Two of these stand in the bowl of a wafer developer and squirt water up at the wafer's back; 60 a year. Heights are from the bowl floor's upper face.

The floor is 1.5 mm stainless with a 12.3 mm hole, 65 mm from the spin axis. A flat washer, 12 × 18 mm and 1.6 mm thick when squeezed, lies on it, and an M12 × 1 nut 6 mm high tightens from below. A tube fitting with a 5 mm long M6 × 1 male thread screws in underneath.

A shield, fitted afterwards from above, lies at 52 to 53.5 with a 14 mm hole on the same axis. The wafer's back is at 80 and spins at up to 5,000 rpm. The chuck's edge is at 60 mm radius and its rim hangs down to 75.

Each nozzle gets 0.1 to 0.25 l/min. It is splashed with 2.38% TMAH.

Water has to cross the last gap to the wafer even at the lowest flow. A 1.2 mm jet gives 0.1 l/min / 1.13 mm² = 1.5 m/s, enough to rise about 110 mm. The tip stands at 67, so the gap is 13 mm. A plain 3 mm bore would give 0.24 m/s and rise only 3 mm.

The jet is just 6 mm long. Below it a 3 mm bore runs down to the M6 port, which keeps the fine drilling short.

I turn the nozzle from PCTFE, which stands up to developer and is stiffer in a thread than PTFE. A 20 mm collar covers the washer. The M12 stem below is 16 mm long, enough for washer, floor and nut. Above the collar the shank narrows to 10 mm and passes the shield with 2 mm to spare all round. The tip tapers to 5 mm.

The model, in build123d:

```python
"""Back rinse nozzle."""

from functools import cache
from build123d import *

G18 = 9.728  # pipe thread G1/8
PITCH = {3: 0.5, 4: 0.7, 5: 0.8, 6: 1, 8: 1, 12: 1, 20: 1, G18: 0.907}  # metric threads are fine from M8
BOWL_FLOOR = 833
RINSE_D = 10
RINSE_TOP = 900
RINSE_BORE = 3
RINSE_JET = (1.2, 6)
RINSE_WASHER = 1.6
STEM, STEM_COLLAR, STEM_PORT = (12, 16), 20, (6, 7)  # where nozzles pass through sheet
CUT = Mode.SUBTRACT
UP = (0, 0, 1)
DOWN = (0, 0, -1)


def facing(way, x=0, y=0, z=0):
    """A place whose z axis points that way; on a wall, its y axis is up."""
    across = (1, 0, 0) if way[2] else Vector(UP).cross(Vector(way))
    return Location(Plane((x, y, z), across, way))


def rod(d, z0, z1, mode=Mode.ADD):
    with Locations((0, 0, (z0 + z1) / 2)):
        Cylinder(d / 2, abs(z1 - z0), mode=mode)


def holes(places, d, z0, z1):
    with Locations(*places):
        rod(d, z0, z1, CUT)


def drilled(places, d, depth):
    """Blind holes that end in the drill's point, entering against each place's z axis."""
    with Locations(*places):
        turned((0, 0), (0, -depth - 0.3 * d), (d, -depth), (d, 0), mode=CUT)


def tapped(places, m, depth):
    """Blind threads, drilled three pitches deeper."""
    drilled(places, m - PITCH[m], depth + 3 * PITCH[m])
    holes(places, m, -depth, 0)


def turned(*profile, mode=Mode.ADD):
    """Revolves (diameter, z) or (diameter, z, corner radius) about z."""
    with BuildSketch(Plane.XZ, mode=Mode.PRIVATE) as section:
        Polygon(*[(p[0] / 2, p[1]) for p in profile], align=None)
        for d, z, radius in (p for p in profile if len(p) > 2):
            fillet(section.vertices().sort_by_distance((d / 2, z, 0))[0], radius)
    add(Solid.revolve(section.sketch.face(), 360, Axis.Z), mode=mode)


def stem():
    """The profile of a threaded stem under its collar, which seats on z = 0."""
    d, length = STEM
    return (0, -length), (d - 1.6, -length), (d, 0.8 - length), (d, -2), (d - 1.6, -2), (d - 1.6, 0), (STEM_COLLAR, 0)


@cache
def make_rinse_nozzle():
    """Stands in the bowl's floor and rinses the wafer's back. The collar's underside lies on z = 0, which is 1.6 above the bowl floor's upper face;
    BOWL_FLOOR and RINSE_TOP are heights over the room's floor."""
    top, port, (jet, jet_l) = RINSE_TOP - BOWL_FLOOR - RINSE_WASHER, facing(DOWN, z=-STEM[1]), RINSE_JET
    with BuildPart() as nozzle:
        turned(*stem(), (STEM_COLLAR, 5), (RINSE_D, 8), (RINSE_D, top - 5), (5, top), (0, top))
        tapped([port], *STEM_PORT)
        drilled([port], RINSE_BORE, STEM[1] + top - jet_l)
        rod(jet, top - jet_l, top, CUT)
    return nozzle.part


result = make_rinse_nozzle()
```
